A wafer-coating head has a gas block kept near 70 °C by water. This part brings the water from the head's front down to the block. Places are in mm from the head's centre at bench level: x right, y rearward, z up.

- Block end: an upright 316L stub, 6 mm outside and 4.4 mm bore, with its top face at (−26, 98, 104.4).
- Front end: a stainless 316 fitting with a 6 mm tail, whose end faces rearward at (−75, −217, 226).
- The block lies in a well with side walls at x = ±34. The well's front wall, at y = −156 to −158, reaches z = 216.
- Upright purge hoses, 9.5 mm thick, stand at x = −43.75 and −53.75, y = −134, up to z = 303. Stay clear of them.
- Water: 2 L/min at 4 bar.
- 100 a year.

The two ends face different ways and lie 315 mm apart front to back, with a wall and two hoses between them. One bent tube joins them without a joint on the way. It is 316L, like the stub it is welded to, and is CNC bent.

The tube is 6 × 0.8 mm, so its 4.4 mm bore meets the stub's without a step. Water runs at 33,300 mm³/s / 15.2 mm² = 2.2 m/s. Hoop stress at 4 bar is 0.4 × 4.4 / 1.6 = 1.1 MPa, so pressure does not set the wall.

From the stub the tube rises to z = 251, well over the front wall, and runs forward at x = −26. It swings outward only beyond y = −170, when the hoses are behind it.

All three bends have a 12.7 mm radius, so one bending die serves. At least 15 mm stays straight at each end for the weld.

The part in OpenSCAD (millimetres):

```openscad
// Water supply line.

$fn = 96;

LINE_D = 6; // process gas and water: metric stock for 1/4 inch tube
LINE_WALL = 0.8;
BEND_R = 12.7;
SKIM = 0.5;
BASE_Z = 25;
BASE_T = 8;
BLOCK_H = 60;
BLOCK_Z = BASE_Z + BASE_T - SKIM;
BLOCK_TOP = BLOCK_Z + BLOCK_H;
WATER_X = 26;
WATER_Y = 98;
PORT_T = 5.9;
PORT_STUB = 6;
SHORT_GLAND_L = 19;
LINE_Z = BLOCK_TOP + PORT_T + PORT_STUB;
WATER_END_X = 75;
WATER_END_Y = -236;
WATER_END_Z = 226;
WATER_OUT_Y = -181;
WATER_TURN_Y = -191;
SUPPLY_Z = 251;
BEND_STEPS = 32;

function water_end(side) =
    [for (y = [WATER_TURN_Y, WATER_END_Y + SHORT_GLAND_L]) [side * WATER_END_X, y, WATER_END_Z]];

SUPPLY_PATH = concat(
    [[-WATER_X, WATER_Y, LINE_Z], [-WATER_X, WATER_Y, SUPPLY_Z], [-WATER_X, WATER_OUT_Y, SUPPLY_Z]],
    water_end(-1)
);

function unit(v) = v / norm(v);

// Vector w turned by angle a about the unit axis n
function turn(w, n, a) = w * cos(a) + cross(n, w) * sin(a) + n * (n * w) * (1 - cos(a));

// Sections [centre, x axis, y axis] from corner i to the end of the path
function sections(path, radius, i, x, y) =
    i == len(path) - 1 ? [[path[i], x, y]] :
    let (
        u = unit(path[i] - path[i - 1]),
        v = unit(path[i + 1] - path[i]),
        n = unit(cross(u, v)),
        a = acos(u * v),
        m = cross(n, u),
        c = path[i] - u * radius * tan(a / 2) + m * radius
    )
    concat(
        [for (k = [0:BEND_STEPS])
            let (b = a * k / BEND_STEPS)
            [c - turn(m, n, b) * radius, turn(x, n, b), turn(y, n, b)]],
        sections(path, radius, i + 1, turn(x, n, a), turn(y, n, a))
    );

function ring(s, r) =
    [for (j = [0:$fn - 1]) let (a = 360 * j / $fn) s[0] + r * (cos(a) * s[1] + sin(a) * s[2])];

// Bent tube; the path starts along +z
module bent_tube(path, d, wall, radius) {
    stations = concat([[path[0], [1, 0, 0], [0, 1, 0]]],
                      sections(path, radius, 1, [1, 0, 0], [0, 1, 0]));
    last = len(stations) - 1;

    // out along the outer skin, back along the bore
    rings = concat(
        [for (i = [0:last]) ring(stations[i], d / 2)],
        [for (i = [0:last]) ring(stations[last - i], d / 2 - wall)]
    );
    count = len(rings);

    polyhedron(
        points = [for (loop = rings) for (p = loop) p],
        faces = [
            for (i = [0:count - 1]) for (j = [0:$fn - 1])
                let (
                    i2 = (i + 1) % count,
                    j2 = (j + 1) % $fn,
                    p = i * $fn + j,
                    q = i2 * $fn + j,
                    r = i2 * $fn + j2,
                    s = i * $fn + j2
                )
                for (face = [[p, q, r], [p, r, s]]) face
        ],
        convexity = 6
    );
}

bent_tube(SUPPLY_PATH, LINE_D, LINE_WALL, BEND_R);
```
